- Guides a two-pole plug, unseen, onto the blades at the end of a 12 V motor, and keeps the poles from being swapped.
- Heights are from the motor's end face, the rest from its axis.
- Two blades, 0.8 × 2.8 mm and 7 mm high, stand 1.6 mm each side of a point 8 mm below the axis.
- A bearing boss, 7 mm across, with the shaft's end, stands 3 mm high on the axis.
- The plug is 7.4 wide and 5.6 high, with a rib underneath, 2 mm wide and 1 mm deep. It comes in along the axis.
- A metal case closes over the motor: 40 mm across inside, floor at 4.4 mm. A hollow in that floor, 30 mm across and centred 3 mm below the axis, narrows to 22.6 mm, centred 5.3 mm below the axis, and ends at 11 mm. There the plug comes in through a round hole, 10 mm across and centred 8 mm below the axis; a rubber grommet on its wires, close behind it, fills the hole and centres it.
- Up to 14 A, -40 to +125 °C; 20,000 a year.

The plug arrives through a closed case, so the socket has to find it. Its mouth is 0.7 mm larger than the plug all round and narrows to 0.1 mm at the floor. A slot underneath takes the plug's rib, so it enters only one way up.

I mould it in PBT-GF30, which insulates and stays stiff when warm. A disc 37.6 mm across lies on the motor's end, with a rim 3.6 mm high. The case's floor stands 0.8 mm above the rim and keeps the piece in, so it needs no screws. The blades pass through slots 1.1 × 3.1 mm and stop it turning, and a hole clears the bearing boss.

The socket rises to 8.1 mm, so the blades' tips lie 1.1 mm below its mouth, safe from a slanted plug. Its walls are mostly about 1.5 mm and the floor 1.6, but on both sides of the rib's slot the lower wall is 2.5 mm thick. It may sink a little there, which does no harm: a sink only gives the plug more room.

The model, in CadQuery:

```python
"""Terminal holder. Lies on the motor's end, and makes a keyed socket round the two blades."""

import math
import cadquery as cq

MOTOR_Z = 42  # height of the motor's axis in the whole product; only its difference from HOOD_TIP's height counts here
HOOD_TIP = (34, 9.6)  # height and outer radius of the case's end, where the plug comes in
MOTOR_BOSS_D = 7
BLADE_Y = 1.6
BLADE_DROP = MOTOR_Z - HOOD_TIP[0]
BLADES = [(-BLADE_Y, 0), (BLADE_Y, 0)]  # about the motor plug's axis
HOLDER_T, HOLDER_R, HOLDER_H, HOLDER_BOSS_H = 1.6, 18.8, 3.6, 6.5
MOTOR_PLUG = (7.4, 5.6)


def motor_plug_outline(grow=0):
    """A rib underneath keys it, so that the poles can't be swapped."""
    wide, high = MOTOR_PLUG
    x, y = wide / 2 + grow, high / 2 + grow
    flat_x, flat_y = wide / 2 - 1.2, high / 2 - 1.2  # where the corners' arcs begin
    rib_x, rib_y = 1 - 0.4, -high / 2 - 1 + 0.4  # centre of the rib's rounded corner
    rib_r = 0.4 + grow
    root_r = 0.5 - grow / 2  # fillet between the rib and the plug

    # a wide rib has no straight side left, and the root's fillet runs into its rounded corner
    side = -y - root_r - rib_y
    drop = max(0, -side)
    reach = math.sqrt((rib_r + root_r) ** 2 - drop**2)
    root_x = rib_x + reach
    share = rib_r / (rib_r + root_r)
    join_x, join_y = rib_x + reach * share, rib_y - drop * share

    outline = (
        cq.Workplane("XY")
        .moveTo(-rib_x, rib_y - rib_r)
        .lineTo(rib_x, rib_y - rib_r)
        .tangentArcPoint((join_x, join_y), relative=False)
    )
    if side > 1e-6:
        outline = outline.lineTo(join_x, rib_y + side)
    outline = (
        outline.tangentArcPoint((root_x, -y), relative=False)
        .lineTo(flat_x, -y)
        .tangentArcPoint((x, -flat_y), relative=False)
        .lineTo(x, flat_y)
        .tangentArcPoint((flat_x, y), relative=False)
        .lineTo(-flat_x, y)
        .tangentArcPoint((-x, flat_y), relative=False)
        .lineTo(-x, -flat_y)
        .tangentArcPoint((-flat_x, -y), relative=False)
        .lineTo(-root_x, -y)
        .tangentArcPoint((-join_x, join_y + max(0, side)), relative=False)
    )
    if side > 1e-6:
        outline = outline.lineTo(-join_x, join_y)
    return outline.tangentArcPoint((-rib_x, rib_y - rib_r), relative=False).close().val()


holder = (
    cq.Workplane("XY")
    .circle(HOLDER_R)
    .extrude(HOLDER_H, taper=1.5)
    .cut(cq.Workplane(obj=cq.Solid.makeCone(HOLDER_R - HOLDER_T - 0.15, HOLDER_R - HOLDER_T, HOLDER_H, pnt=cq.Vector(0, 0, HOLDER_T))))
)
boss = (
    cq.Workplane("XY", origin=(0, -BLADE_DROP - 0.5, HOLDER_T))
    .placeSketch(cq.Sketch().rect(MOTOR_PLUG[0] + 3.2, MOTOR_PLUG[1] + 4.2).vertices().fillet(2).reset())
    .extrude(HOLDER_BOSS_H, taper=1)
)
holder = (
    holder.union(boss)
    .edges(
        cq.selectors.BoxSelector(
            (-HOLDER_R, -HOLDER_R, HOLDER_T - 0.1), (HOLDER_R, HOLDER_R, HOLDER_T + 0.1), boundingbox=True
        )
    )
    .fillet(0.5)
)

levels = ((0, 0.1), (HOLDER_BOSS_H - 1, 0.2), (HOLDER_BOSS_H, 0.7))  # height and play: the mouth leads the plug in
socket = cq.Workplane(
    obj=cq.Solid.makeLoft(
        [motor_plug_outline(play).moved(cq.Location(cq.Vector(0, -BLADE_DROP, HOLDER_T + z))) for z, play in levels],
        True,
    )
)
slots = (
    cq.Workplane("XY")
    .pushPoints([(u, -BLADE_DROP) for u, _ in BLADES])
    .rect(1.1, 3.1)
    .extrude(HOLDER_T)
)
motor_boss = cq.Workplane(obj=cq.Solid.makeCone(MOTOR_BOSS_D / 2 + 0.1, MOTOR_BOSS_D / 2 + 0.25, 3 * HOLDER_H))

result = holder.cut(socket).cut(slots).cut(motor_boss)
```
